- Middle layer of a micro servo's metal case. It carries the motor, gear pins, output bush and potentiometer, and aligns both covers.
- Datum: front corner at the output end, z from the servo's underside. The covers, 15.2 × 9.0, meet it at z 7.5 and 13.8.
- Motor: 6.0 diameter at (11.85, 5.65), face at z 12.75; its 2.57 pinion passes upward.
- Window to the motor: 1.6 wide at y 6.45 in the end face at x 15.2, from z 0.55 in the lower cover up to z 13.15.
- Output axis (4.3, 4.5): bush shank 2.63 × 0.8, flange 3.2 seated at z 13.8; below it a 6.0 potentiometer, top at z 12.9, with a 1.5 lug toward +y.
- 0.8 pins: (8.53, 5.25), foot z 13.3; (11.67, 2.69), foot z 12.75, with a 4.49 wheel whose hub stands at z 13.55.
- Upper cover: 7.02 bore round the output, open to a 6.8 room round the main pin. Outside the bush, gears on these two axes start at z 14.2.
- Lower cover: pocket 0.4 to 8.6 in x and y, down to z 6.9, its corners cut off 0.85 from the axes of the two screws there.
- Board: 0.8 thick, underside z 7.0.
- M1 screws: (0.9, 0.9), (0.9, 8.1), (14.3, 0.9).
- Sideways: bush 40 N, main pin 20 N.
- 1,500 a year.

Most of what must line up sits in this piece, so it is milled from 6061-T6 bar in two setups and anodised black. The light alloy is strong enough for 40 N at the bush.

The motor is bonded in a 6.02 mm bore that holds 5.25 mm of the can. The bore's axis is kept within a 0.04 mm zone, since it sets the first gear mesh. Only 0.34 mm of wall is left beside it. A 3.0 mm hole lets the pinion through.

On the deck a 7.0 mm spigot, 0.4 mm high, centres the upper cover. It has an arm round the main pin, which makes the pin's hole 0.9 mm deep instead of 0.5. A shallow pocket, 4.64 mm across, clears the first wheel.

Below, a 0.5 mm lip enters the lower cover with 0.03 mm of play. Inside it is a rebate where the board rests on four corners, clear of its solder pads. A notch takes the potentiometer's lug, so its body cannot turn.

CAD program (build123d, mm):

```python
"""Middle case."""

import math
from functools import cache
from build123d import *

LENGTH = 15.2
WIDTH = 9.0
SEAM, DECK = 7.5, 13.8  # tops of the bottom case and of the middle case
CORNER_R = 0.3
SEAM_BREAK = 0.1
OUTPUT = Vector(4.3, WIDTH / 2)
MOTOR = Vector(11.85, 5.65)
POCKET_R = 0.8
SCREW_CLEAR = 1.1
SCREW_INSET = 0.9
TOP_SCREWS = [Vector(SCREW_INSET, SCREW_INSET), Vector(SCREW_INSET, WIDTH - SCREW_INSET)]
BOTTOM_SCREW = Vector(LENGTH - SCREW_INSET, SCREW_INSET)
SLOT_Y, SLOT_W, SLOT_Z = 6.45, 1.6, (0.55, 13.15)
SLOT_DEPTH = 1.5
MODULE = 0.3
PRESSURE_ANGLE = 25
PINIONS = {0: (6, 0.5, 2.57), 1: (6, 0.6, 2.6), 2: (7, 0.5, 2.89), 3: (8, 0.45, 3.18), 4: (7, 0.45, 2.87)}
WHEELS = {1: (14, -0.6, 4.49), 2: (22, -1.05, 6.59), 3: (23, -1.1, 6.8), 4: (22, -1.05, 6.55), 5: (22, -0.63, 6.86)}
PINION_Z = {0: (13.45, 14.05), 1: (13.55, 16.55), 2: (14.2, 15.6), 3: (13.9, 16.65), 4: (15.6, 18.5)}
PIN_PRESS = 0.79
MAIN_PIN_Z, SIDE_PIN_Z = (13.3, 19.3), (12.75, 17.75)  # each stands on the floor of its hole; the motor's bore takes away about half of the side pin's floor
MAIN_PIN_BEARING = 10  # direction from the output axis to the main pin, in degrees from +x toward +y


def involute(angle):
    return math.tan(angle) - angle


def centre_distance(stage):
    """Between pinion stage and the wheel that it drives."""
    (z1, x1, _), (z2, x2, _), alpha = PINIONS[stage], WHEELS[stage + 1], math.radians(PRESSURE_ANGLE)
    wanted, working = involute(alpha) + 2 * (x1 + x2) * math.tan(alpha) / (z1 + z2), alpha
    for _ in range(8):
        working -= (involute(working) - wanted) / math.tan(working) ** 2
    return MODULE * (z1 + z2) / 2 * math.cos(alpha) / math.cos(working)


def polar(radius, degrees):
    return Vector(radius, 0).rotate(Axis.Z, degrees)


def direction(start, end):
    return math.degrees(math.atan2(end.Y - start.Y, end.X - start.X))


MAIN_PIN = OUTPUT + polar(centre_distance(3), MAIN_PIN_BEARING)
SPAN = (MOTOR - MAIN_PIN).length
SPREAD = math.degrees(math.acos((SPAN**2 + centre_distance(1) ** 2 - centre_distance(0) ** 2) / (2 * SPAN * centre_distance(1))))
SIDE_PIN = MAIN_PIN + polar(centre_distance(1), direction(MAIN_PIN, MOTOR) - SPREAD)
BUSH_D = 2.6
BUSH_RECESS_D = 3.3
SIDE_ROOM_R = 2.32
PILOT_D, PILOT_TOP, PIN_BOSS_R = 7.0, PINION_Z[2][0], 1.2  # the middle case's spigot in the cover
MOTOR_FACE = 12.75
MOTOR_BORE = 6.02
MOTOR_HOLE = 3.0
POT_D = 6.0
POT_TOP = 12.9
POT_BORE = 6.05
POT_KEY = Vector(0, POT_D / 2)
POT_NOTCH_W = 1.55
WALL = 0.4
ROOM_END = 8.6
ROOM_R = 1.05
LIP_PLAY, LIP_W, LIP_LEAD = 0.03, 0.28, 0.1  # the lip's outside and its rebate for the board, from the wall of the bottom case
BOARD_LEDGE, BOARD_LEDGE_R = 0.25, 1.8  # the board lies on four corners, clear of its pads
BOSS_R = 0.85
BOARD_T = 0.8
BOARD_Z = 7.0
ROOM_TOP = 11.6


def level(z):
    return Plane.XY.offset(z)


def teardrop(big, big_r, small, small_r):
    """Two circles and the tangents between them."""
    along = direction(big, small)
    swing = math.degrees(math.acos((big_r - small_r) / (small - big).length))
    a, b, c, d = big + polar(big_r, along + swing), big + polar(big_r, along - swing), small + polar(small_r, along - swing), small + polar(small_r, along + swing)
    return Face(Wire([Edge.make_three_point_arc(a, big - polar(big_r, along), b), Edge.make_line(b, c), Edge.make_three_point_arc(c, small + polar(small_r, along), d), Edge.make_line(d, a)]))


def case_plan():
    with BuildSketch() as plan:
        with Locations((LENGTH / 2, WIDTH / 2)):
            RectangleRounded(LENGTH, WIDTH, CORNER_R)
    return plan.sketch


def slot(start, end, width):
    return teardrop(start, width / 2, end, width / 2)


def pilot_plan():
    with BuildSketch() as plan:
        with Locations(OUTPUT):
            Circle(PILOT_D / 2)
        add(slot(OUTPUT, MAIN_PIN, 2 * PIN_BOSS_R))
        fillet([v for v in plan.vertices() if abs((Vector(v) - OUTPUT).length - PILOT_D / 2) < 0.01 and v.X > OUTPUT.X and abs(v.Y - OUTPUT.Y) > 0.3], POCKET_R)
    return plan.sketch


def room_corners(inset, sides, ledge=0):
    """The electronics' room, its corners cut off round the top screws: inset from the bottom case's pocket, with long walls that are sides thick."""
    front, rear = TOP_SCREWS
    cut, x0, y0, y1 = (BOSS_R + inset + ledge) * math.sqrt(2), WALL + inset, sides + inset, WIDTH - sides - inset
    low, high = front.X + front.Y + cut, rear.Y - rear.X - cut
    return [(ROOM_END - inset, y1), (y1 - high, y1), (x0, x0 + high), (x0, low - x0), (low - y0, y0), (ROOM_END - inset, y0)]


def room_plan(inset=0):
    with BuildSketch() as plan:
        Polygon(*room_corners(inset, WALL), align=None)
        fillet(plan.vertices(), ROOM_R)
    return plan.sketch


def upper_room():
    """Over the board, whose four corners find a ledge."""
    with BuildSketch() as plan:
        Polygon(*room_corners(LIP_W, WALL, BOARD_LEDGE), align=None)
        fillet(plan.vertices().group_by(Axis.X)[-1], BOARD_LEDGE_R)
        fillet([v for v in plan.vertices() if v.X < OUTPUT.X], ROOM_R)
    return plan.sketch


def pot_notch():
    return slot(OUTPUT, OUTPUT + POT_KEY, POT_NOTCH_W)


def window_plan():
    return slot(Vector(LENGTH - SLOT_DEPTH + SLOT_W / 2, SLOT_Y), Vector(LENGTH + SLOT_W, SLOT_Y), SLOT_W)


def outer_edges(part, z):
    return max((f for f in part.faces().filter_by(Plane.XY) if abs(f.center().Z - z) < 0.001), key=lambda f: f.area).outer_wire().edges()


def bore(at, diameter, start, end):
    """A flat-ended round hole, to be subtracted."""
    return Solid.make_cylinder(diameter / 2, abs(end - start), Plane((at.X, at.Y, min(start, end))))


@cache
def make_middle_case():
    with BuildPart() as case:
        with BuildSketch(level(SEAM)):
            add(case_plan())
        extrude(amount=DECK - SEAM)
        chamfer(outer_edges(case, SEAM) + outer_edges(case, DECK), SEAM_BREAK)
        # spigot in the cover; lip in the bottom case, with the board's rebate
        with BuildSketch(level(DECK)):
            add(pilot_plan())
        extrude(amount=PILOT_TOP - DECK)
        chamfer(outer_edges(case, PILOT_TOP), SEAM_BREAK)
        with BuildSketch(level(SEAM)):
            add(room_plan(LIP_PLAY))
        extrude(amount=BOARD_Z - SEAM)
        chamfer(outer_edges(case, BOARD_Z), LIP_LEAD)
        # rooms of board, potentiometer and motor, and the window
        for plan, z in ((room_plan(LIP_W), BOARD_Z + BOARD_T), (upper_room(), ROOM_TOP), (pot_notch(), POT_TOP), (window_plan(), SLOT_Z[1])):
            with BuildSketch(level(BOARD_Z)):
                add(plan)
            extrude(amount=z - BOARD_Z, mode=Mode.SUBTRACT)
        add([bore(OUTPUT, POT_BORE, SEAM, POT_TOP), bore(MOTOR, MOTOR_BORE, SEAM, MOTOR_FACE)], mode=Mode.SUBTRACT)
        # in the deck: the first wheel's pocket, and the holes of bush, pins and screws
        add([bore(SIDE_PIN, 2 * SIDE_ROOM_R, PINION_Z[1][0], DECK), bore(OUTPUT, BUSH_RECESS_D, DECK, PILOT_TOP)], mode=Mode.SUBTRACT)
        with Locations(level(PILOT_TOP)):
            for at, diameter in ((OUTPUT, BUSH_D), (MOTOR, MOTOR_HOLE), *((screw, SCREW_CLEAR) for screw in (*TOP_SCREWS, BOTTOM_SCREW))):
                with Locations(at):
                    Hole(diameter / 2, PILOT_TOP - SEAM)
        add([bore(MAIN_PIN, PIN_PRESS, MAIN_PIN_Z[0], PILOT_TOP), bore(SIDE_PIN, PIN_PRESS, SIDE_PIN_Z[0], DECK)], mode=Mode.SUBTRACT)
    return case.part


result = make_middle_case()
```
